- A robot's elbow housing has an opening where the user's wires and air come out. This plate closes it and carries the connectors.
- Datum: the opening's centre, x forward, z up.
- Seat 84 × 78 mm; opening 56 × 58; M4 threads at x = ±36, z = ±33.
- User socket: 21.5 mm body, flange 40 × 27, two M3 screws 32 apart.
- Air union: M20 thread, 22 mm hexagon outside, 23 mm nut behind, which must fit through the opening.
- Motor leads leave through a rubber grommet for an 18 mm hole in a 4 mm wall; its bore is an open 12.8 mm.
- Pull on plug or hose: up to 100 N.
- IP54, with splashes of coolant.
- 1,500 a year.

Three fittings have to share an opening of 56 × 58 mm, and their backs must stay inside it. A flat DC01 plate, laser cut, tapped and powder coated, is enough.

The grommet asks for a 4 mm wall, and that also gives the user socket's M3 screws six turns of thread, so no nuts are needed behind.

I set the fittings in a triangle: user socket at (−9, 13), air union at (15, −12), grommet at (−16, −17). At least 10 mm of steel stays between the three large holes. The union's nut then fits inside the opening with its flats turned to the side.

The outline matches the housing's seat, with 6 mm corners. Four 4.5 mm holes let the plate come off with its connectors, so they can be wired on the bench.

Left open, the grommet's 12.8 mm bore lets coolant run in round the motor leads, which misses IP54. So once the leads are through, with their sleeve cut back at the grommet, the bore is filled with coolant-proof sealing compound, round the leads and between them. I chose a kind that stays soft, because a setting one doesn't bond to the leads' PTFE insulation; it must be renewed whenever the leads are drawn out. Liquid gasket closes the joint to the seat.

CAD program (build123d, mm):

```python
"""Port plate, with x forward and y up. The opening's centre lies at (90, -60), and the outer face at z = 0."""

import math
from collections import namedtuple
from itertools import accumulate
from build123d import *

CENTRE = (0, 0)
Thread = namedtuple("Thread", "pitch core clear head key")
METRIC = {3: Thread(0.5, 2.5, 3.4, 5.5, 2.5), 4: Thread(0.7, 3.3, 4.5, 7, 3), 5: Thread(0.8, 4.2, 5.5, 8.5, 4),
          6: Thread(1, 5, 6.6, 10, 5), 8: Thread(1.25, 6.8, 9, 13, 6), 10: Thread(1.5, 8.5, 11, 16, 8),
          16: Thread(2, 14, 18, 24, 14), 24: Thread(1, 23, 26, 36, 19), 32: Thread(1.5, 30.5, 33, 40, 36)}  # M24 and M32 have the fine pitch
PAD_CORNER = 10


def polar(r, angle, at=CENTRE):
    return at[0] + r * math.cos(math.radians(angle)), at[1] + r * math.sin(math.radians(angle))


def swung(angle, u, v, at=CENTRE):
    return polar(v, angle + 90, polar(u, angle, at))


def ring(count, circle, start=0, at=CENTRE):
    return [polar(circle / 2, start + 360 * k / count, at) for k in range(count)]


def grid(xs, ys):
    return [(x, y) for x in xs for y in ys]


Motor = namedtuple("Motor", "square circle screw flange pilot shaft reach stator brake encoder grams")
MOTORS = {"Swivel": Motor(100, 115, 6, 10, 95, 19, 38, 95, 35, 28, 5200),
          "Shoulder": Motor(130, 145, 8, 12, 110, 22, 34, 76, 26, 20, 7000),
          "Elbow": Motor(80, 90, 6, 8, 70, 16, 30, 90, 35, 26, 2900),
          "Roll": Motor(60, 70, 4, 6, 50, 11, 22, 66, 32, 24, 1400),
          "Wrist": Motor(40, 46, 4, 5, 30, 8, 19, 56, 26, 18, 750)}
CLAMP_SIZE = (52, 20, 44)
CLAMP_RISE = 24
CLAMP_SCREWS = 40
CONDUIT_D = 27


def motor_holes(name, at=CENTRE, turn=0):
    return ring(4, MOTORS[name].circle, 45 + turn, at)


def clamp_holes(at, heading):
    return ring(2, CLAMP_SCREWS, heading + 90, at)


PLATE_SIZE = (450, 560)
PLATE_AT = (-25, 4)
PLATE_T = 30
BOX_HALF = 108
BOX_TOP = 122
PANEL_T, PANEL_SCREWS = 4, grid((-99, 0, 99), (7, BOX_TOP - 7))
USER_AT, AIR_AT, LID_AT = (22, 34), (22, 72), (67, 61)
SOCKETS = {"Power": ((-70, 61), 82, 103), "Signal": ((-18, 61), 60, 83)}  # housings 16B and 10B: place, cut-out, screws
SOCKET_CUT, SOCKET_SCREWS, USER_CUT, USER_SCREWS, AIR_CUT = 35, 32, 22, 32, 20
LID_SIZE, LID_CUT, LID_T, LID_SCREWS = (60, 96), (52, 78), 2, ring(2, 88, 90, LID_AT)
BOARD_HOLES = grid((-20, 20), (-34, 34))
BASE_CLAMP, TONGUE_T, TONGUE_SCREWS = (-105, 0), 5, grid((-214,), (-18, 18))
DOG_T = 25
DOG_HALF = 10
DOG_TIP = 125
DOG_ROOT = 172
DOG_BAR = 80
DOG_TOP = 196


def socket_holes(name, at=CENTRE):
    return [place for end in ring(2, SOCKETS[name][2], 90, at) for place in ring(2, SOCKET_SCREWS, 0, end)]


DISC_TOP = 169
COVER_POST = 65
COVER_T = 3
HARNESS_T = 5
COVER_LOW = 176
COVER_TOP = DISC_TOP - 1 + COVER_POST + COVER_T
COVER_CLAMP, COVER_CLAMP_HEADING = (64, 258), 65
ROLL_MODULE = 1.5
ROLL_TEETH = (40, 60)
ROLL_ANGLE = 198
ROLL_MOTOR = polar(ROLL_MODULE * sum(ROLL_TEETH) / 2, ROLL_ANGLE)
REAR_SCREWS, SLEEVE_SCREWS = [(-108, 27), (-108, -76), (30, -76), (-52, 27), (33, 33.5)], ring(3, 68, 0)
PORT_AT = (90, -60)
PORT_SIZE = (84, 78)
PORT_SCREWS = grid((PORT_AT[0] - 36, PORT_AT[0] + 36), (PORT_AT[1] - 33, PORT_AT[1] + 33))
PORT_USER, PORT_AIR, PORT_GROMMET = (81, -47), (105, -72), (74, -77)  # soft sealing compound fills the grommet round its leads
MOTOR_PLATE, MOTOR_PLATE_T, MOTOR_PLATE_SCREWS = (78, 40), 4, 64
WRIST_HALF = 56
WRIST_CORNER = 14
CHEEK_R = 29
TURN_MODULE = 1
TURN_TEETH = (34, 31, 26)
GEAR_COVER = 51
HYPOID_OFFSET = 33
IDLER_REACH, PINION_REACH = accumulate(TURN_MODULE * (a + b) / 2 for a, b in zip(TURN_TEETH, TURN_TEETH[1:]))
TRAIN = -math.degrees(math.asin(HYPOID_OFFSET / PINION_REACH))
GEAR_COVER_OUTLINE = [(*swung(TRAIN, u, v), r) for u, v, r in ((-CHEEK_R, 32, 27), (-CHEEK_R, -32, 27), (79, -17.5, 19), (79, 17.5, 19))]
TRUNNION_PILOT = 40
CAP_T = 10
UNION_SCREWS = grid((-8, 8), (42,))
JAW_LINE = 214
TOP_PLATE, TOP_PLATE_T = (152, 252, 64), 8
CYLINDER_SQUARE = 58
ROD_PLATE_T = 10
WAYS = {"+X": (1, 0, 0), "-X": (-1, 0, 0), "+Y": (0, 1, 0), "-Y": (0, -1, 0), "+Z": (0, 0, 1), "-Z": (0, 0, -1)}
CUT = Mode.SUBTRACT


def point(side, at, level):
    return (*at[:"XYZ".index(side[1])], level, *at["XYZ".index(side[1]):])


def facing(side, level=0, at=CENTRE):
    """The plane at that level whose normal points to that side."""
    return Plane(point(side, at, level), (0, 1, 0) if side[1] == "X" else (1, 0, 0), WAYS[side])


def spot(side, level=0, at=CENTRE, turn=0):
    return facing(side, level, at).location * Rot(0, 0, turn)


def outline(corners, grow=0):
    """A face through corners (u, v, radius), grown all round by so much."""
    ps = [Vector(u, v) for u, v, _ in corners]
    hand = math.copysign(1, sum(a.cross(b).Z for a, b in zip(ps, ps[1:] + ps[:1])))
    arcs = []
    for before, here, after, (_, _, r) in zip(ps[-1:] + ps, ps, ps[1:] + ps[:1], corners):
        a, b = (before - here).normalized(), (after - here).normalized()
        half, inward = math.radians(a.get_angle(b)) / 2, (a + b).normalized()
        convex = math.copysign(1, b.cross(a).Z) * hand
        corner, r = here - inward * (convex * grow / math.sin(half)), max(r + convex * grow, 1)
        arcs.append((corner + a * (r / math.tan(half)), corner + inward * (r / math.sin(half) - r), corner + b * (r / math.tan(half))))
    edges = [e for arc, then in zip(arcs, arcs[1:] + arcs[:1]) for e in (Edge.make_three_point_arc(*arc), Edge.make_line(arc[2], then[0]))]
    return Face(Wire(edges))


def oblong(at, size, r, turn=0):
    corners = [Vector(i * size[0] / 2, j * size[1] / 2).rotate(Axis.Z, turn) for i, j in ((-1, -1), (1, -1), (1, 1), (-1, 1))]
    return [(at[0] + c.X, at[1] + c.Y, r) for c in corners]


def turned(profile, axis="Z", at=CENTRE):
    """A solid of revolution through (radius, level) or (radius, level, edge radius), about an axis parallel to X, Y or Z."""
    face = Face(Wire.make_polygon([(p[0], 0, p[1]) for p in profile]))
    for r, level, edge in (p for p in profile if len(p) > 2):
        face = face.fillet_2d(edge, [face.vertices().sort_by_distance((r, 0, level))[0]])
    return Solid.revolve(face, 360, Axis.Z).moved(spot("+" + axis, 0, at))


def rod(d, start, end, axis="Z", at=CENTRE, bore=0):
    return turned([(bore / 2, start), (d / 2, start), (d / 2, end), (bore / 2, end)], axis, at)


def pierce(places, d, start, end, axis="Z"):
    add([rod(d, start, end, axis, at) for at in places], mode=CUT)


FLANGE_SHOULDER = 80
Sheet = namedtuple("Sheet", "corners t windows holes taps", defaults=[(), {}, {}])
SIDE_PLATE_SCREWS = [(-70, 190), (-70, 218), (-4, 222)]
SEAL_T, GROMMET_HOLE, UNION_HOLE = 5, 18, 33


def relief(m):
    """How far from a motor's middle the hollows for its flange screws begin."""
    return m.circle / math.sqrt(8) - METRIC[m.screw].head / 2 - m.square / 50


def motor_window(m):
    near, half = relief(m), m.square / 2
    return [(*swung(90 * k, u, v), r) for k in range(4) for u, v, r in ((half, near, 1), (near, near, METRIC[m.screw].head / 2), (near, half, 1))]


SHEETS = {
    "Mounting plate": Sheet(oblong(PLATE_AT, PLATE_SIZE, 6), PLATE_T),
    "Connector panel": Sheet(oblong((0, BOX_TOP / 2), (2 * BOX_HALF - 2, BOX_TOP - 2), 4), PANEL_T,
                             [*(oblong(at, (SOCKET_CUT, cut), 2) for at, cut, _ in SOCKETS.values()), oblong(LID_AT, LID_CUT, 2)],
                             {4.5: PANEL_SCREWS, USER_CUT: [USER_AT], AIR_CUT + 0.5: [AIR_AT]},
                             {4: LID_SCREWS + [place for name, (at, _, _) in SOCKETS.items() for place in socket_holes(name, at)],
                              3: ring(2, USER_SCREWS, 90, USER_AT)}),
    "Clamp tongue": Sheet(oblong((-158, 0), (136, 56), 8), TONGUE_T, (), {5.5: TONGUE_SCREWS}, {5: clamp_holes(BASE_CLAMP, 0)}),
    "Battery lid": Sheet(oblong(LID_AT, (LID_SIZE[0], LID_SIZE[1] + 2), 4), LID_T, (),
                         {4.5: LID_SCREWS, 4.2: [(LID_AT[0] + u, LID_AT[1] + v) for u, v in BOARD_HOLES]}),
    "Harness plate": Sheet([(-86, COVER_LOW, 4), (100, COVER_LOW, 6), (122, 200, 8), (112, 256, 12), (52, 294, 14), (0, COVER_TOP, 20),
                            (-86, COVER_TOP, 4)], HARNESS_T, (), {5.5: SIDE_PLATE_SCREWS}, {5: clamp_holes(COVER_CLAMP, COVER_CLAMP_HEADING)}),
    "Rear plate": Sheet([(-118, -83, 8), (44, -83, 8), (54, 51, 46), (-26, 51, 30), (-46, 34, 10), (-118, 34, 6)],
                        PANEL_T, [oblong(ROLL_MOTOR, (MOTORS["Roll"].square + 2,) * 2, 3)],
                        {4.5: REAR_SCREWS, 56: [CENTRE]}, {4: SLEEVE_SCREWS}),
    "Port plate": Sheet(oblong(PORT_AT, PORT_SIZE, 6), PANEL_T, (),
                        {4.5: PORT_SCREWS, USER_CUT: [PORT_USER], AIR_CUT + 0.5: [PORT_AIR], GROMMET_HOLE: [PORT_GROMMET]},
                        {3: ring(2, USER_SCREWS, 0, PORT_USER)}),
    "Union bracket": Sheet([(-21, -21, 20), (21, -21, 20), (21, 8, 20), (14, 49, 6), (-14, 49, 6), (-21, 8, 20)], PANEL_T, (),
                           {4.5: UNION_SCREWS, UNION_HOLE: [CENTRE]}),
    "Rod plate": Sheet(oblong((JAW_LINE, 0), (CYLINDER_SQUARE - 1,) * 2, PAD_CORNER), ROD_PLATE_T),
    "Stop dog": Sheet([(way * u, v, r) for way in (1, -1) for u, v, r in ((DOG_HALF, DOG_TIP, 2), (DOG_HALF, DOG_ROOT, 6), (DOG_BAR / 2, DOG_ROOT, 2),
                                                                         (DOG_BAR / 2, DOG_TOP, PAD_CORNER))[::way]], DOG_T),
    "Gear cover": Sheet(GEAR_COVER_OUTLINE, WRIST_HALF - GEAR_COVER, (), {TRUNNION_PILOT + 0.6: [CENTRE]}),
    "Bearing cap": Sheet(oblong(CENTRE, (2 * WRIST_HALF,) * 2, WRIST_CORNER), CAP_T, (), {FLANGE_SHOULDER + 2: [CENTRE]}),
    "Motor collar": Sheet(oblong(CENTRE, (74, 74), 8), SEAL_T, [motor_window(MOTORS["Roll"])]),
    "Mouth seal": Sheet(oblong((0, CLAMP_SIZE[2] / 2), CLAMP_SIZE[::2], 2), SEAL_T, (), {CONDUIT_D: [(0, CLAMP_RISE)]}),
    "Motor plate": Sheet(oblong(CENTRE, MOTOR_PLATE, 9), MOTOR_PLATE_T, [oblong(at, (7.5, 4.5), 2.2) for at in ring(2, MOTOR_PLATE_SCREWS)],
                         {MOTORS["Wrist"].pilot + 0.3: [CENTRE]}, {4: motor_holes("Wrist")[::2]})}


def blank(name):
    sheet = SHEETS[name]
    with BuildSketch() as flat:
        add(outline(sheet.corners))
        for window in sheet.windows:
            add(outline(window), mode=CUT)
        for d, places in sheet.holes.items():
            with Locations(places):
                Circle(d / 2, mode=CUT)
    return flat.sketch


SHEETS["Jaw plate"] = Sheet(oblong((sum(TOP_PLATE[:2]) / 2, 0), (TOP_PLATE[1] - TOP_PLATE[0], TOP_PLATE[2]), 3), TOP_PLATE_T)
name = "Port plate"

with BuildPart() as piece:
    extrude(blank(name), SHEETS[name].t, dir=(0, 0, 1))
    for size, places in SHEETS[name].taps.items():
        pierce(places, size, 0, SHEETS[name].t)

result = piece.part
```
